Gear housing of a needle gripper; it guides two crossing needle rows to a pad. Origin: centre of the face that sits on the base; the ears reach 3 lower, beside the base. On each arm u runs outward, 30° down, from z 39.9; v is square to it. Left arm: right one turned 180° about z.
- Base 38×30; M2.5 screws at (±15.9,±11.8), 7.1 deep.
- Gland flange 25.1×26.5×1.8, R5; fork Ø16×13.
- Rack 18.4×7.35; its stud reaches z 29.
- Pinions Ø20, 19.6 long; pins Ø3×30 at x ±17.6, z 13.
- Slides 23.6 wide, sole v −4.15, u 15.5–40.2; rods Ø2.97×32 at y 1.775, v −1.2.
- Ø2 needles, y 12.5, 5.35, −1.8, −8.95.
- Pad 30×30 at z 39; M2×6 screws, Ø2.98×2.5 sleeves 1.16 proud, at ±(11,8.9), ±(11,−11.5).
- Covers: lips 1.1 thick, v −7, 13.4–11.9 off centre; noses u 14–15.1; M2.5 screws, v −7.8.
- Ø4 switches; M3 air fitting.
- 226 N; 1,000 yearly.

Gears, slides and needles must all line up, so I keep them in one block of 6061. It is milled square first, then each arm on a 30° angle plate, and anodised.

A central tower 30 wide carries the pad and the 2.3 mm needle bores. The shoulders slope with the arms. Each has a housing 23.8 wide with its floor at v −4.25, which gives the slide 0.1 at each side and below, and a pinion pocket underneath. A small post at the arm's end and a seat in the tower hold the guide rod.

The chamber for rack and fork opens downward, with the gland's seat at its mouth. Pin holes are reamed to 2.98 for a press fit.

The switch slots are 4.1 round with a 3.2 mouth, so a 4 mm switch can't fall out sideways; 0.8 of wall remains to the pinion pocket. The M3 port feeds a shallow gallery in the top face, which reaches all eight needles.

CAD program (build123d, mm):

```python
"""Head."""

import math
from build123d import *

THICK = 30  # base, head and pad, front to back
SLOPE = 30  # needles to the pad
LEAD_IN = 0.3
DRILL_POINT = 140
PILOT_D = 2.8  # drilled ahead of the 3 mm reamers
PITCH = {2: 0.4, 2.5: 0.45, 3: 0.5, 5: 0.8}  # ISO metric coarse
BLOW_MOUTH = 0.25
BODY_M = 2.5
BODY_SCREW_X = 15.9
BODY_SCREW_Y = 11.8
BODY_SCREWS = [(i * BODY_SCREW_X, j * BODY_SCREW_Y) for i, j in ((1, 1), (-1, 1), (-1, -1), (1, -1))]
PIN_X = 17.6
PIN_H = 13
PIN_MOUTH = 0.5
PIN_PRESS_D = 2.98
HEAD_H, TOWER_W, CROSS_H = 39, 30, 39.9
EAR_H, RECESS_W, HEAD_CHAMFER = 3, 38.2, 1
TOWER_U, END_U = 14.8, 44.5
NOTCH_U, NOTCH_V, NOTCH_D, NOTCH_DEPTH = 14.4, -6.6, 2, 3.5
SLOT_V, SLOT_D, SLOT_MOUTH, SLOT_SINK, SLOT_APEX_R = -10.4, 4.1, 3.2, 2.25, 4  # C-slot for 4 mm round sensors
SLOT_OVERLAP = 0.9  # the slots' round parts are drilled and meet in a mitre
LEDGE_V, LEDGE_W = -7.05, 2
LIP_GROOVE_U, LIP_GROOVE_W, LIP_GROOVE_DEPTH = 19.5, 1.8, 3.3  # along each ledge, for the cover's tapered lip
RAIL_V, WAY_V, WAY_W, WAY_R = -2.4, -4.25, 23.8, 2.5
POST_W, POST_V = 5.8, 2.3
POCKET_W, POCKET_END, POCKET_V, POCKET_R = 19.8, 41, -23.8, 5
WELL_END, WELL_V = 33, -25.4
CHAMBER_L, CHAMBER_W, CHAMBER_R, CHAMBER_H = 21, 26.6, 5, 19  # open below; takes the rack and the gland's fork
GLAND_SEAT_L = 25.2
DOME_D, DOME_H, DOME_POINT = 18.5, 30.5, 118
BODY_THREAD, BODY_DRILL = 8, 9
BLOW_M, BLOW_H, BLOW_THREAD, BLOW_DRILL = 3, 35.5, 4.5, 9  # M3 push-in fitting
GALLERY_W, GALLERY_L, GALLERY_DEPTH, RISER_D, RISER_Y = 2.4, 27.5, 1.2, 2, -7.15
ROD_V = -1.2
ROD_SEAT_D, ROD_REAM, ROD_DRILL = 3, 32.3, 33
FUNNEL_FROM, FUNNEL_TO, FUNNEL_H, FUNNEL_TIP = 21.5, 34.5, 2.8, 0.1  # lead-in along housing and pocket
NEEDLE_PITCH = 7.15
NEEDLE_SPAN = 25
NEEDLE_YS = [NEEDLE_SPAN / 2 - k * NEEDLE_PITCH for k in range(4)]
GUIDE_D = 2.3  # bores that lead the needles through head and pad
PAD_T = 3
PAD_M, PAD_SCREW_X, PAD_SCREW_SPAN, PAD_STAGGER = 2, 11, 20.4, 1.3
PAD_SCREWS = [(i * PAD_SCREW_X, j * PAD_SCREW_SPAN / 2 - i * PAD_STAGGER) for i, j in ((1, 1), (-1, 1), (-1, -1), (1, -1))]
PAD_CBORE_H = 1.8
PAD_THREAD = 5.5
PAD_DRILL = 6.2
PAD_SLEEVE_L = 2.5
PAD_PINCH = 0.04
PAD_SEAT_D, PAD_SEAT_MOUTH = 3, 0.15
GRUB_M = 2
FLANGE_T = 1.8
BOSS_V = -7.8
COVER_M = 2.5
SIN, COS = math.sin(math.radians(SLOPE)), math.cos(math.radians(SLOPE))
SIDES = [Location(), Rot(0, 0, 180)]
ARMS = [side * Location((0, 0, CROSS_H), (0, SLOPE, 0)) for side in SIDES]
SLOT_L = END_U + SLOT_V * SIN / COS + SLOT_OVERLAP
SLOT_Y = THICK / 2 - SLOT_SINK
ROD_Y = (NEEDLE_YS[1] + NEEDLE_YS[2]) / 2
POST_U = (POCKET_END + END_U) / 2
FUNNEL_Y = WAY_W / 2 + LEAD_IN - FUNNEL_H
PAD_SEAT_H = PAD_SLEEVE_L - (PAD_T - PAD_CBORE_H - PAD_PINCH)
ON_FLOOR = (Align.CENTER, Align.CENTER, Align.MIN)


def on_arm(u, v):
    """The head's x and z at u, v of the right arm."""
    return u * COS + v * SIN, CROSS_H - u * SIN + v * COS


def both_sides(half):
    return [*half, *[(-x, z) for x, z in reversed(half)]]


def point_length(d, angle=DRILL_POINT):
    return d / 2 / math.tan(math.radians(angle / 2))


def facing(at, normal):
    return Plane(at, z_dir=normal).location


def half_section(points):
    """A sketch of (radius, height) points, to be revolved about Z."""
    with BuildSketch(Plane.XZ) as section:
        with BuildLine():
            Polyline(*points, close=True)
        make_face()
    return section.sketch


def drilled(d, depth, angle=DRILL_POINT, mouth=0):
    """A hole down from z = 0 with its drill point; mouth is its chamfer."""
    rim = [(d / 2 + mouth, 0), (d / 2, -mouth)] if mouth else [(d / 2, 0)]
    with BuildPart() as hole:
        revolve(half_section([(0, 0), *rim, (d / 2, -depth), (0, -depth - point_length(d, angle))]), Axis.Z)
    return hole.part


def tapped(m, thread, depth, mouth=0):
    """A metric coarse thread down from z = 0, in a hole drilled to depth."""
    with BuildPart() as hole:
        add(drilled(m - PITCH[m], depth))
        add(drilled(m, thread, 180, mouth))
    return hole.part


def head_flank(shoulder_v):
    """The head's right side, from under its ear to the top of the tower."""
    heel = (END_U - (CROSS_H + EAR_H) * SIN) / COS
    brow = CROSS_H - (TOWER_U - TOWER_W / 2 * COS) / SIN
    return [(heel, -EAR_H), on_arm(END_U, shoulder_v), on_arm(TOWER_U, shoulder_v), (TOWER_W / 2, brow), (TOWER_W / 2, HEAD_H)]


def slot_mouth(past=2):
    """The mouth of the sensor slots on one face, as (x, z, corner radius)."""
    low, high = SLOT_V - SLOT_MOUTH / 2, SLOT_V + SLOT_MOUTH / 2
    (x0, z0), (x1, z1) = on_arm(END_U + past, low), on_arm(END_U + past, high)
    return [(-x0, z0, 0), (0, CROSS_H + low / COS, 0), (x0, z0, 0), (x1, z1, 0), (0, CROSS_H + high / COS, SLOT_APEX_R), (-x1, z1, 0)]


def rounded_outline(plane, corners):
    with BuildSketch(plane) as outline:
        Polygon(*[(x, y) for x, y, _ in corners], align=None)
        for x, y, radius in corners:
            if radius:
                fillet(outline.vertices().sort_by_distance((x, y, 0))[0], radius)
    return outline.sketch


def funnel(past=0.5):
    """The 45 degree lead-in that breaks the edges of rails and pocket, in u, y, v."""
    radius = FUNNEL_H + past
    with BuildPart() as lead_in:
        with BuildSketch(Plane.XY.offset(RAIL_V - FUNNEL_H + FUNNEL_TIP)):
            with Locations(((FUNNEL_FROM + FUNNEL_TO) / 2, 0)):
                RectangleRounded(FUNNEL_TO - FUNNEL_FROM + 2 * radius, 2 * (FUNNEL_Y + radius), radius)
        extrude(amount=radius + past - FUNNEL_TIP)
        chamfer(lead_in.edges().group_by(Axis.Z)[0], radius - FUNNEL_TIP)
    return lead_in.part


def arm_cuts():
    """What each arm loses, in u, y, v: slide housing, pinion pocket, cover ledges with their grooves, sensor slots and bores."""
    past = END_U + 2 * WAY_R
    with BuildPart() as cuts:
        with BuildSketch(Plane.XY.offset(WAY_V)):
            with Locations(((TOWER_U + past) / 2, 0)):
                RectangleRounded(past - TOWER_U, WAY_W, WAY_R)
            with Locations((POST_U, ROD_Y)):
                Rectangle(END_U - POCKET_END, POST_W, mode=Mode.SUBTRACT)
        extrude(amount=RAIL_V - WAY_V)
        for end, floor in ((POCKET_END, POCKET_V), (WELL_END, WELL_V)):
            with BuildSketch(Plane.XY.offset(floor)):
                with Locations(((TOWER_U + end) / 2, 0)):
                    RectangleRounded(end - TOWER_U, POCKET_W, POCKET_R)
            extrude(amount=WAY_V - floor)
        for face in (1, -1):
            with Locations(((TOWER_U + past) / 2, face * (THICK - LEDGE_W) / 2, LEDGE_V)):
                Box(past - TOWER_U, LEDGE_W, RAIL_V - LEDGE_V, align=ON_FLOOR)
            with BuildSketch(Plane.XZ.offset(face * THICK / 2)):
                with Locations(((LIP_GROOVE_U + past) / 2, LEDGE_V + LIP_GROOVE_W / 2)):
                    SlotCenterToCenter(past - LIP_GROOVE_U, LIP_GROOVE_W)
            extrude(amount=-face * LIP_GROOVE_DEPTH)
            with Locations(facing((NOTCH_U, face * THICK / 2, NOTCH_V), (0, face, 0))):
                add(drilled(NOTCH_D, NOTCH_DEPTH, 180))
            with Locations(facing((END_U, face * SLOT_Y, SLOT_V), (1, 0, 0))):
                add(drilled(SLOT_D, SLOT_L))
        with Locations(*[facing((TOWER_U, y, 0), (1, 0, 0)) for y in NEEDLE_YS]):
            add(drilled(GUIDE_D, TOWER_U + GUIDE_D, 180))
        with Locations(facing((END_U, ROD_Y, ROD_V), (1, 0, 0))):
            add(drilled(ROD_SEAT_D, ROD_REAM, 180, LEAD_IN))
            add(drilled(PILOT_D, ROD_DRILL))
        with Locations((POST_U, ROD_Y, POST_V)):
            add(drilled(GRUB_M, POST_V - ROD_V, 180))
        with Locations(facing((END_U, 0, BOSS_V), (1, 0, 0))):
            add(drilled(COVER_M, END_U - POCKET_END, 180, 0.1))
    return cuts.part


with BuildPart() as head:
    with BuildSketch(Plane.XZ):
        Polygon(*both_sides([(RECESS_W / 2, 0), (RECESS_W / 2, -EAR_H), *head_flank(RAIL_V)]), align=None)
    extrude(amount=THICK / 2, both=True)
    rims = [edge for face in head.faces().filter_by(Axis.Y) for edge in face.edges()]
    chamfer([edge for edge in rims if abs(edge.center().X) > RECESS_W / 2 + 1 and edge.center().Z < PIN_H], HEAD_CHAMFER)

    # Posts for the guide rods, then the inside of both arms
    with Locations(*[arm * Pos(POST_U, ROD_Y, RAIL_V) for arm in ARMS]):
        Box(END_U - POCKET_END, POST_W, POST_V - RAIL_V, align=ON_FLOOR)
    with Locations(*ARMS):
        add(arm_cuts(), mode=Mode.SUBTRACT)
        add(funnel(), mode=Mode.SUBTRACT)
    for side in SIDES:
        extrude(side * rounded_outline(Plane.XZ.offset(SLOT_Y), slot_mouth()), SLOT_SINK, mode=Mode.SUBTRACT)

    # Seat of the gland, chamber for the rack, and the hollow above it
    with BuildSketch():
        RectangleRounded(GLAND_SEAT_L, CHAMBER_W, CHAMBER_R)
    extrude(amount=FLANGE_T, mode=Mode.SUBTRACT)
    chamfer([edge for edge in head.edges(Select.LAST) if abs(edge.center().Z) < 0.01], LEAD_IN)
    with BuildSketch():
        RectangleRounded(CHAMBER_L, CHAMBER_W, CHAMBER_R)
    extrude(amount=CHAMBER_H, mode=Mode.SUBTRACT)
    with Locations(Rot(180, 0, 0)):
        add(drilled(DOME_D, DOME_H, DOME_POINT), mode=Mode.SUBTRACT)

    # Pinion pins and screws
    with Locations(*[facing((i * PIN_X, j * THICK / 2, PIN_H), (0, j, 0)) for i in (1, -1) for j in (1, -1)]):
        add(drilled(PIN_PRESS_D, THICK / 2, 180, PIN_MOUTH), mode=Mode.SUBTRACT)
    with Locations(*[facing((x, y, 0), (0, 0, -1)) for x, y in BODY_SCREWS]):
        add(tapped(BODY_M, BODY_THREAD, BODY_DRILL), mode=Mode.SUBTRACT)
    with Locations(*[(x, y, HEAD_H) for x, y in PAD_SCREWS]):
        add(tapped(PAD_M, PAD_THREAD, PAD_DRILL), mode=Mode.SUBTRACT)
        add(drilled(PAD_SEAT_D, PAD_SEAT_H, 180, PAD_SEAT_MOUTH), mode=Mode.SUBTRACT)

    # Blow-off: port, riser and a gallery that opens into all eight needle holes of the pad
    with Locations(facing((0, -THICK / 2, BLOW_H), (0, -1, 0))):
        add(tapped(BLOW_M, BLOW_THREAD, BLOW_DRILL, BLOW_MOUTH), mode=Mode.SUBTRACT)
    with Locations((0, RISER_Y, HEAD_H)):
        add(drilled(RISER_D, HEAD_H - BLOW_H), mode=Mode.SUBTRACT)
    with BuildSketch(Plane.XY.offset(HEAD_H)):
        SlotOverall(GALLERY_L, GALLERY_W, rotation=90)
    extrude(amount=-GALLERY_DEPTH, mode=Mode.SUBTRACT)

result = head.part
```
